A steel strap crosses the top of a robot's battery pack. This part fills the space between them, so that the pack neither rattles nor gets scratched.

1. The pack's top is flat, 170 mm along the strap and 102 mm across it. The pack weighs 3.2 kg.
2. The strap is 30 mm wide, and its underside is flat for 176 mm. It lies 3 mm above the pack, centred on its length.
3. The strap is screwed down after the part is in place, and comes off with it when the pack is changed.
4. The robot crosses floor edges of 5 mm. Hold the pack down with at least 15 N, about half its weight.
5. Indoors; the pack gets warm to the touch.
6. 1,000 a year.

A plain foam strip is enough, die cut from sheet and stuck to the strap so that it comes away with it.

It is 4 mm thick in a 3 mm space, so screwing the strap down squeezes it by 25%. That takes up the pack's tolerance in height and leaves a lasting push.

At 140 x 26 mm it stays 2 mm inside each edge of the strap and 15 mm short of each end of the pack, so it needs no careful placing. The area is 3,640 mm². A soft sponge of about 10 kPa at this squeeze presses with 3,640 x 0.010 = 36 N, above the 15 N asked for even after it has lost some of its spring. How much it keeps on a warm pack is to be tested. The corners have a 2 mm radius.

The part in FreeCAD (millimetres):

```python
"""Strap pad."""

import FreeCAD as App
import Part
from FreeCAD import Vector

STRAP_PAD = (140, 26, 4)


def flat_pad(w, h, t, r=2):
    pad = Part.makeBox(w, h, t, Vector(-w / 2, -h / 2, 0))
    corners = [e for e in pad.Edges if abs(e.CenterOfMass.z - t / 2) < 1e-6]
    return pad.makeFillet(r, corners)


result = flat_pad(*STRAP_PAD)
Part.show(result)
```
